Where a robot's wrist swings in its fork, something must bridge the gap between the wrist housing and each bearing, and give the grease seal a surface to run on.

- Shaft through it: 29.98 mm.
- It fills the 11 mm from the aluminium housing's side face, where the 30 mm bore may have a 1 mm chamfer, to the bearing's inner ring, and passes on a clamping force of 12 kN.
- The lip seal, for a 38 mm shaft, lies 3 to 10 mm from the housing, with its lip at 7.5 to 9 mm. It is already in the fork when this part goes in from outside.
- Swinging motion, at most about 0.1 m/s at the lip; grease inside, dust outside.
- Needed: 600 a year.

Bore, outside and length follow from the neighbours: 30.1 mm, 38 mm and 11 mm. The real question is how to get the sleeve through a seal that is already in place. A square edge would catch the lip and cut or fold it.

So the end that goes in first, against the housing, has a cone 1.5 mm high and 4 mm long, which lifts the lip gently. It leaves 7 mm of full diameter, and the lip runs well inside that.

The cone thins the end to 35 mm across, and a chamfer on the housing's bore reaches out to 32 mm, which leaves at least 158 mm² of contact. Clamping presses it with 12,000 / 158 = 76 N/mm², which both C45 and an aluminium housing can bear. At 0.1 m/s the lip wears little, so the steel stays unhardened. The sleeve is turned from C45, and its 38 mm surface is then plunge-ground to Ra 0.2 to 0.8 µm, because the spiral marks of turning would wear the lip and carry grease past it.

CAD program (build123d, mm):

```python
"""Seal sleeve. z = 0 is its end on the bearing; the coned end, at z = 11, meets the housing."""

import math
from build123d import *

WRIST_EYE = 30
WRIST_BEARING, WRIST_SEAL, WRIST_CONE_Y = (30, 55, 17, 13), (38, 55, 7), 41  # 32006
SEAL_LEAD = (1.5, 4)  # DIN 3760: the cone that lifts the wrist seal's lip onto its sleeve, radial and along
SEAL_SLEEVE = (WRIST_BEARING[0] + 0.1, WRIST_SEAL[0], WRIST_CONE_Y - WRIST_EYE)


def corner_arcs(corners):
    """For each corner (x, y, radius): where its rounding starts, its middle, and where it ends."""
    arcs = []
    for before, (x, y, *r), after in zip(corners[-1:] + corners[:-1], corners, corners[1:] + corners[:1]):
        here = Vector(x, y)
        back, on = (Vector(*before[:2]) - here).normalized(), (Vector(*after[:2]) - here).normalized()
        half, r = math.radians(back.get_angle(on)) / 2, r[0] if r else 0
        arcs.append((here + back * (r / math.tan(half)), here + (back + on).normalized() * (r / math.sin(half) - r), here + on * (r / math.tan(half))))
    return arcs


def arc_face(arcs):
    edges = []
    for (start, middle, end), following in zip(arcs, arcs[1:] + arcs[:1]):
        if (end - start).length > 1e-6:
            edges.append(Edge.make_three_point_arc(start, middle, end))
        if (following[0] - end).length > 1e-6:
            edges.append(Edge.make_line(end, following[0]))
    face = Face(Wire(edges))
    return face if face.normal_at().Z > 0 else -face


def outline(*corners):
    """A polygon whose corners (x, y, radius) are rounded."""
    return arc_face(corner_arcs(corners))


def ring_profile(inside, outside, width, edge=0.3, lead=None):
    a, b, (across, along) = inside / 2, outside / 2, lead or (edge, edge)
    return (a, 0), (b, 0), (b, width - along), (b - across, width), (a + edge, width), (a, width - edge)


profile = ring_profile(*SEAL_SLEEVE, lead=SEAL_LEAD)

with BuildPart() as piece:
    with BuildSketch(Plane.XZ):
        add(outline(*profile))
    revolve(axis=Axis.Z)

result = piece.part
```
